Where a welding robot's torch cable enters the elbow, a nylon tube round the cable, 24 mm outside and 22 mm inside, needs a steady for its rear end, since it turns with the forearm by 155 degrees each way at up to 420 degrees/s. The steady fits a 46 mm H7 hole in a 4 mm aluminium wall, pushed in from outside and held without screws; the tube comes through from inside and ends 2.5 mm outside the wall's outer face, a bracket leaves a 54 mm wide gap round the hole, and the wire feeder begins 8.5 mm from the wall. Only the cable's side pull loads it, and 400 a year are wanted.

It is a slow, lightly loaded plain bearing that must also snap into a wall, and acetal suits both. I turn it from tube.

The tube's end runs in a 24.3 mm bore, 4 mm long, with 0.3 mm of play. In front of it a lip narrows to 22 mm, level with the tube's own bore, so the cable meets no edge as it enters. The lip also keeps the tube from creeping out, with 0.5 mm to spare.

Outside the wall a 52 mm collar, 4.5 mm thick, fits the bracket's gap and stays 4 mm off the feeder. Inside, a ridge of 46.8 mm catches behind the wall with 0.2 mm of play. It must shrink by 0.8 / 46 = 1.7% to pass the hole. I open the inner end to 41 mm, but the ring that this leaves would be too stiff if it were closed: it is up to 2.9 mm thick, and joins the disc 3.2 mm from the ridge. At 2800 MPa x 1.7% = 48 MPa, its 15 mm² section would carry 720 N, so the ridge would press on the hole with 2π x 720 N = 4.5 kN in all; with a lead-in slope of 0.3 and friction of 0.2 that would take a push of over 2 kN, even without the disc's stiffness.

So a slot runs through one side, from end to end, and the sleeve bends instead. To come in by 0.4 mm all round, it must close by 3π x 0.4 = 3.8 mm at the slot, and by almost 5 mm at the collar's rim, so the slot is 6 mm wide. With a section of 1400 mm⁴ at a mean radius of 19.4 mm, that takes about 0.4 x 2800 x 1400 / 19.4³ = 215 N. Circlip pliers give it, in two 2.5 mm holes in the collar beside the slot; plain pliers across the round collar would hardly close it enough. The slot's edges are broken, to spare the cable. The sleeve goes in before the feeder, which would be in the pliers' way, and before the tube, which afterwards keeps it from closing.

CAD program (CadQuery, mm):

```python
"""Bore sleeve."""

import cadquery as cq

LEAD = 0.5
CABLE_BORE = 40
SLEEVE_D = 46
SLEEVE_WALL = 4
CONDUIT_D = 24
CONDUIT_WALL = 1

BARB = 0.4
SLOT = 6  # lets the sleeve close to pass the wall
PLIER_HOLE_D, PLIER_HOLES = 2.5, [(-7, -19), (7, -19)]  # for circlip pliers, beside the slot

flange_r = 52 / 2
groove_r = (SLEEVE_D - 0.1) / 2
barb_r = SLEEVE_D / 2 + BARB
tip_r = (SLEEVE_D - 0.4) / 2
conduit_bore_r = CONDUIT_D / 2 - CONDUIT_WALL
conduit_seat_r = (CONDUIT_D + 0.3) / 2
cable_r = (CABLE_BORE + 1) / 2

outside = [
    (flange_r - LEAD, -4.5),
    (flange_r, -4.5 + LEAD),
    (flange_r, -LEAD),
    (flange_r - LEAD, 0),
    (groove_r, 0),
    (groove_r, SLEEVE_WALL + 0.2),
    (barb_r, SLEEVE_WALL + 0.2),
    (barb_r, 7),
    (tip_r, 9),
    (tip_r, 10 - LEAD),
    (tip_r - LEAD, 10),
]
inside = [
    (conduit_bore_r + LEAD, -4.5),
    (conduit_bore_r, -4.5 + LEAD),
    (conduit_bore_r, -3 - LEAD),
    (conduit_bore_r + LEAD, -3),
    (conduit_seat_r, -3),
    (conduit_seat_r, 1 - LEAD),
    (conduit_seat_r + LEAD, 1),
    (cable_r, 1),
    (cable_r, 10 - LEAD),
    (cable_r + LEAD, 10),
]

sleeve = (
    cq.Workplane("XZ")
    .polyline(outside + inside[::-1])
    .close()
    .revolve(360, (0, 0, 0), (0, 1, 0))
)

# through one side; break its edges
slot = cq.Workplane("XY").box(SLOT, 30, 30).translate((0, -15, 0))
sleeve = sleeve.cut(slot)

plier_holes = (
    cq.Workplane("XY", origin=(0, 0, -5))
    .pushPoints(PLIER_HOLES)
    .circle(PLIER_HOLE_D / 2)
    .extrude(4.5)
)
sleeve = sleeve.cut(plier_holes)

result = sleeve
```
